Behind the circuit board of a robot joint, the wires leave a turning tube and must be held before they reach their plugs. The same part carries an encoder's fixed half. Heights are from the board's top, angles about the joint's axis.

- Three M3 screws at radius 29, at 90, 210 and 330 degrees; they also hold the board down.
- Encoder head: 30 mm ring, 17 bore, upper face at 12 mm, two M2.5 screws at radius 11.5, at 120 and 300 degrees.
- Tube: 16 mm outside, end at 15 mm, lined mouth at 16.5. It turns a full turn each way.
- Wires: a row 8.6 mm wide, led off at 30 degrees and held by a 2.5 mm cable tie.
- Electrically insulating. 1,800 a year.

Plugs crowd the board, so the guide should touch it only at the screws. It is a small 2 mm disc with three 8 mm arms, each on a hollow leg 12 mm high. The legs set the encoder head's height and clamp the board under the same screws.

The disc's bore is 16.6 mm, which clears the turning tube by 0.3 all round. Two 2.9 mm holes take the head's screws.

At 30 degrees a short tongue carries the saddle, a block 9.4 mm wide for the 8.6 mm row of wires. Its top is at 22 mm, 5.5 above the tube's mouth, so the wires bend over it instead of dragging on the rim. The tie goes round tongue and saddle together.

At this number a mould pays. The legs, their holes and the saddle taper along the same axis, so it opens without slides. PA6 is tough enough for the tie's pull and insulates.

The part in OpenSCAD (millimetres):

```openscad
// Cable guide. Holds the board down, carries the encoder's head, and has a saddle to which the wires are tied.

$fn = 96;
eps = 0.01;

function ring(r, count, start = 0) =
    [for (k = [0 : count - 1]) r * [cos(start + 360 * k / count), sin(start + 360 * k / count)]];

CLEAR_2_5 = 2.9;
CLEAR_3 = 3.4;

WIRE_TUBE_SEAT = 16;
BOARD_POSTS = ring(29, 3, 90);
ENCODER_D = 30;
HEAD_BOLTS = ring(11.5, 2, 120);
GUIDE_LEG = 12;
GUIDE_T = 2;
SADDLE_ANGLE = 30;
SADDLE_R = 18.5;
SADDLE = [3, 9.4, 8];
SADDLE_ROUND = 0.5;

module plate_outline() {
    difference() {
        union() {
            circle(d = ENCODER_D);
            for (p = BOARD_POSTS)
                hull() {
                    circle(d = 8);
                    translate(p) circle(d = 8);
                }
            rotate(SADDLE_ANGLE)
                offset(r = SADDLE_ROUND) offset(delta = -SADDLE_ROUND)
                    translate([0, -SADDLE[1] / 2])
                        square([SADDLE_R + 2.5, SADDLE[1]]);
        }
        circle(r = WIRE_TUBE_SEAT / 2 + 0.3);
        for (p = HEAD_BOLTS)
            translate(p) circle(d = CLEAR_2_5);
    }
}

// Upright block with rounded corners and 1 degree of draft.
module saddle() {
    hull()
        for (x = [-1, 1], y = [-1, 1])
            translate([x * (SADDLE[0] / 2 - SADDLE_ROUND), y * (SADDLE[1] / 2 - SADDLE_ROUND), 0])
                cylinder(h = SADDLE[2], r1 = SADDLE_ROUND, r2 = SADDLE_ROUND - SADDLE[2] * tan(1));
}

difference() {
    union() {
        translate([0, 0, GUIDE_LEG])
            linear_extrude(GUIDE_T) plate_outline();
        rotate(SADDLE_ANGLE)
            translate([SADDLE_R, 0, GUIDE_LEG + GUIDE_T]) saddle();
        for (p = BOARD_POSTS)
            translate(p)
                cylinder(h = GUIDE_LEG, r1 = 3.2, r2 = 3.2 + GUIDE_LEG * tan(1));
    }
    for (p = BOARD_POSTS)
        translate([p[0], p[1], -eps])
            cylinder(h = GUIDE_LEG + GUIDE_T + 2 * eps, r1 = CLEAR_3 / 2, r2 = CLEAR_3 / 2 + 0.2);
}
```
